- Closes an oblong air cylinder, stops its piston and houses a lock pin.
- Datum: the front face, covered by a flat bonnet.
- Cylinder mouth: round-ended, 44 mm across, end centres 18 mm apart, 26 mm deep; its first 1.55 mm is 46 mm across.
- The piston stops 24 mm behind the datum. Its nut, 16 mm across, reaches to 2.2 mm from the datum on the centre line.
- Lock pin: 10.35 mm behind the datum, pointing at the centre along the long axis. Nose 8 mm; head 14 mm, 4.5 mm long, lifting 2.5 mm, its underside 16 mm from centre when down. Cylinder air must reach under the head.
- A 28 × 13 mm plate covers the pin 23 mm from centre, on two M3 screws 21 mm apart.
- 6 bar pushes the cap out with 1,390 N; the piston hits it with up to 1,220 N.
- Must come out for service.

Three jobs share one block, so it is milled from 6061 and hard anodised for the sliding pin and the piston's blows.

A rim 45.8 mm across and 1.5 mm thick sits in the mouth's step, trapped by the bonnet, so no screws are needed against the 1,390 N. Behind it the 43.8 mm body carries an O-ring of 2 mm cord in a 1.6 mm deep space, 20% squeeze.

A 17 mm recess clears the nut and leaves a 1.7 mm floor, backed by the bonnet. Across it runs the pin's seat: a 14 mm bore 7 mm deep, which is head plus lift, then an 8 mm guide. A 3 mm hole beside the guide brings air under the head. A flat 23 mm from centre takes the cover plate.

An M5 thread in the front face lets a screw pull the cap against its O-ring.

CAD program (OpenSCAD, mm):

```openscad
// Cylinder cap.

$fn = 192;

PITCH = [[2, 0.4], [3, 0.5], [5, 0.8], [6, 1], [8, 1.25]];
CORE = [[2, 1.6], [3, 2.5], [5, 4.2], [6, 5], [8, 6.8]];
BODY_T = 50;
OBLONG = 18;
CAP_L = 24;
CAP_D = 43.8;
CAP_RIM_D = 45.8;
CAP_RIM_T = 1.5;
CAP_GROOVE_D = 40.8;
CAP_GROOVE_X = 19.5;
CAP_GROOVE_W = 2.65;
CAP_RECESS_D = 17;
CAP_FLOOR = 1.7;
CAP_FLAT_L = 18;
PULL_Y = -18;
PULL_THREAD = 8;
SHAFT_D = 12;
NUT_X = 2.2;
NUT_HEAD_L = 4;
LOCK_D = 14;
LOCK_NOSE_D = 8;
LOCK_HEAD_L = 4.5;
LOCK_LIFT = 2.5;
LOCK_H = 17;
LASH = 0.15;
SHUT_LOCK_X = NUT_X + NUT_HEAD_L + LASH + LOCK_NOSE_D / 2;
SHUT_LOCK_Y = SHAFT_D / 2 + LOCK_H;
LOCK_DEPTH = LOCK_HEAD_L + LOCK_LIFT;
FEED_D = 3;
FEED_R = 4.6;
LOCK_SCREW_R = 10.5;
SIDES = [-1, 1];
SIDE_THREAD = 7.5;
eps = 0.01;

function drilled_depth(d, thread) = thread + 2 * lookup(d, PITCH);

// Holes go down from z = 0.
module hole(d, depth) {
    translate([0, 0, -depth])
        cylinder(d = d, h = depth + eps);
}

module tapped(d, thread) {
    hole(lookup(d, CORE), drilled_depth(d, thread));
    hole(d, thread);
}

module slot(d) {
    hull()
        for (s = SIDES)
            translate([s * OBLONG / 2, 0])
                circle(d = d);
}

module oblong(d, x, length) {
    translate([x, 0, 0])
        rotate([90, 0, 90])
            linear_extrude(length)
                slot(d);
}

module oblong_groove(d, x, width) {
    translate([x, 0, 0])
        rotate([90, 0, 90])
            linear_extrude(width)
                difference() {
                    slot(BODY_T);
                    slot(d);
                }
}

module lock_seat() {
    hole(LOCK_NOSE_D, LOCK_H);
    hole(LOCK_D, LOCK_DEPTH);
    translate([FEED_R, 0, 0])
        hole(FEED_D, LOCK_H);  // leads the cylinder's air under the pin's head
    for (s = SIDES)
        translate([s * LOCK_SCREW_R, 0, 0])
            tapped(3, SIDE_THREAD);
}

module cap() {
    difference() {
        union() {
            oblong(CAP_D, 0, CAP_L);
            oblong(CAP_RIM_D, 0, CAP_RIM_T);
        }
        oblong_groove(CAP_GROOVE_D, CAP_GROOVE_X, CAP_GROOVE_W);
        translate([-eps, SHUT_LOCK_Y, -BODY_T / 2])
            cube([CAP_FLAT_L + eps, BODY_T, BODY_T]);
        translate([CAP_L, 0, 0])
            rotate([90, 0, 90])
                hole(CAP_RECESS_D, CAP_L - CAP_FLOOR);
        translate([SHUT_LOCK_X, SHUT_LOCK_Y, 0])
            rotate([0, -90, -90])
                lock_seat();
        translate([0, PULL_Y, 0])
            rotate([0, -90, 0])
                tapped(5, PULL_THREAD);  // for pulling the cap
    }
}

cap();
```
